The fingers that reach under a sack hang in a row from one bar per jaw. Lengths run from the bar's middle.

- Seven fingers, 12 mm rods at a pitch of 77 mm, stand upright through the bar with an M12 nut above and below (18 mm across flats).
- Two jaw arms, 15 mm thick and 36 mm wide at the foot, stand on top at ±189.5.
- At each end a guard's slotted tab is held against the side that faces the sack, by M8 screws at 194 and 212.
- End guards stand at ±272 and leave no room beyond.
- When the jaw stalls, the fingers twist the bar with up to 355 N m in all.

Dusty, sometimes wet. Two bars per gripper, 600 a year.

Flat bar of 40 × 25 in S235, sawn to 490, needs nothing but holes, and the arms can be welded straight on to it.

The outer fingers stand at 231, so the bar ends 14 mm beyond them and 27 short of the guards. The finger holes are 12.5, which lets threaded rods slip in from below after painting. The arms fall between two fingers, and the nuts at 154 and 231 stay clear of them.

One arm may have to take the whole twist: 355,000 / (0.234 × 40 × 25²) = 61 MPa. So strength isn't what sets the section. The 40 mm width gives the arms' feet a ledge, and the 25 mm height gives the 25 mm wide tabs a full face.

The M8 threads are 15 deep from the sack's side and miss the finger holes. All holes are drilled in a jig.

The part in CadQuery (millimetres):

```python
"""Finger bar."""

import math
import cadquery as cq

POINT_ANGLE = 140

FINGER_BAR = (40, 25)
FINGER_BAR_LENGTH = 490
FINGERS = 7
FINGER_PITCH = 77
FINGER_D = 12
TAB_SPOTS = [10, 28]
GUARD_TABS_AT = 222

TAB_D, TAB_PITCH, TAB_THREAD = 8, 1.25, 15
TAB_DRILL = 6.8
TAB_DEPTH = TAB_THREAD + math.ceil(3 * TAB_PITCH)
TAB_POINT = TAB_DRILL / 2 / math.tan(math.radians(POINT_ANGLE / 2))

bar = (
    cq.Workplane("XY")
    .box(FINGER_BAR_LENGTH, *FINGER_BAR)
    .faces(">Z")
    .workplane(origin=(0, 0, 0))
    .rarray(FINGER_PITCH, 1, FINGERS, 1)
    .hole(FINGER_D + 0.5)
)

# M8 threads for the guard tabs, in the far side
far = FINGER_BAR[0] / 2
tapped = (
    cq.Workplane("XY")
    .polyline([
        (0, far),
        (TAB_D / 2, far),
        (TAB_D / 2, far - TAB_THREAD),
        (TAB_DRILL / 2, far - TAB_THREAD),
        (TAB_DRILL / 2, far - TAB_DEPTH),
        (0, far - TAB_DEPTH - TAB_POINT),
    ])
    .close()
    .revolve(360, (0, 0, 0), (0, 1, 0))
)
for way in (-1, 1):
    for spot in TAB_SPOTS:
        bar = bar.cut(tapped.translate((way * (GUARD_TABS_AT - spot), 0, 0)))

result = bar
```
